- Two of these, on opposite sides, let a robot's spring balancer rock by ±22° in its frame; 300 a year.
- Balancer barrel: steel tube, 260 mm outside, 10 mm wall.
- Each boss holds a bronze bush, 40 x 44 x 13 mm, for a 40 mm pin that comes in from the frame.
- Inside the barrel, a spring 226 mm across moves along the wall and must not be touched.
- Outside, the frame's face is 135 mm from the barrel's axis, and the barrel needs 4 mm of play to that face.
- Each pivot carries 9.7 kN, which rises and falls with every stroke of the arm.
- The two pins must lie on one line.

The spring reaches 113 mm from the barrel's axis, and 131 mm is the limit outside. A boss 13 mm long, from 118 to 131 mm, is just as long as the bush and keeps 5 mm from the spring.

The tube's 10 mm wall is too thin to hold the bush by itself and would go oval under load. So I set a ring of S355 into a 70 mm hole and weld it round. With 69.8 mm outside and a 44 mm bore it has 13 mm of wall, enough to stay round beside the weld. The bush sees 9700 / (40 x 13) = 19 MPa, a fair pressure for greased bronze at slow rocking.

The weld needs a groove. Fore and aft along the barrel, where the load passes, the finished ring stands only 131 - 130 = 1 mm proud of the tube, so a plain fillet there would be 1 mm high, and the rising and falling load would crack it. I therefore ask the barrel's designer for a 90° countersink round each 70 mm hole, square to the pins' line: 82 mm wide at 130 mm from the barrel's axis, and 6 mm deep from there. Its bottom lies level at 124 mm, 6 mm above the ring's inner end. A bevel that followed the tube's curve 6 mm deep would come within about 1 mm of that end at the ring's two other sides, where the tube has fallen away to 125 mm, and the weld could burn through. At those sides the ring stands nearly 6 mm proud, and a fillet up its square edge has 0.7 x 5.8 = 4 mm of throat. Even with only that much all round, the weld carries 9700 / (π x 70 x 4) = 11 MPa. What stands above 131 mm is faced off with the ring, to keep the play to the frame. The barrel is still drawn with plain holes, in which the weld has too little to hold; until they are countersunk, no ring may be welded in.

Welding pulls both rings out of line. They are therefore turned from tube with stock on bore and face, and finished only in the welded barrel: the first is bored, the barrel is turned over onto a mandrel in that bore, and the second follows.

The part in build123d (millimetres):

```python
"""Barrel boss. z = 0 is its inner end, 118 mm from the barrel's axis, and Z points out toward the frame."""

import math
from build123d import *

boss_d = 70
trunnion_bush = (40, 44, 13)
boss_rows = [(trunnion_bush[1] / 2, 0), (boss_d / 2 - 0.1, 0, 0.5), (boss_d / 2 - 0.1, trunnion_bush[2]), (trunnion_bush[1] / 2, trunnion_bush[2], 0.5)]  # faced and bored in line after welding; its outer edge stays square, as one side of the weld's groove


def chamfered(rows):
    """The points of a turned section from (radius, z) rows; a third number is a chamfer at that corner."""
    points = []
    for before, (r, z, *c), after in zip(rows[-1:] + rows, rows, rows[1:] + rows[:1]):
        if c:
            points += [(r + (p[0] - r) * c[0] / math.dist(p[:2], (r, z)), z + (p[1] - z) * c[0] / math.dist(p[:2], (r, z))) for p in (before, after)]
        else:
            points.append((r, z))
    return points


def section(rows):
    """A half section about Z, for revolve."""
    return Face(Wire.make_polygon([(r, 0, z) for r, z in chamfered(rows)]))


rows = boss_rows

with BuildPart() as piece:
    revolve(section(rows), Axis.Z)

result = piece.part
```
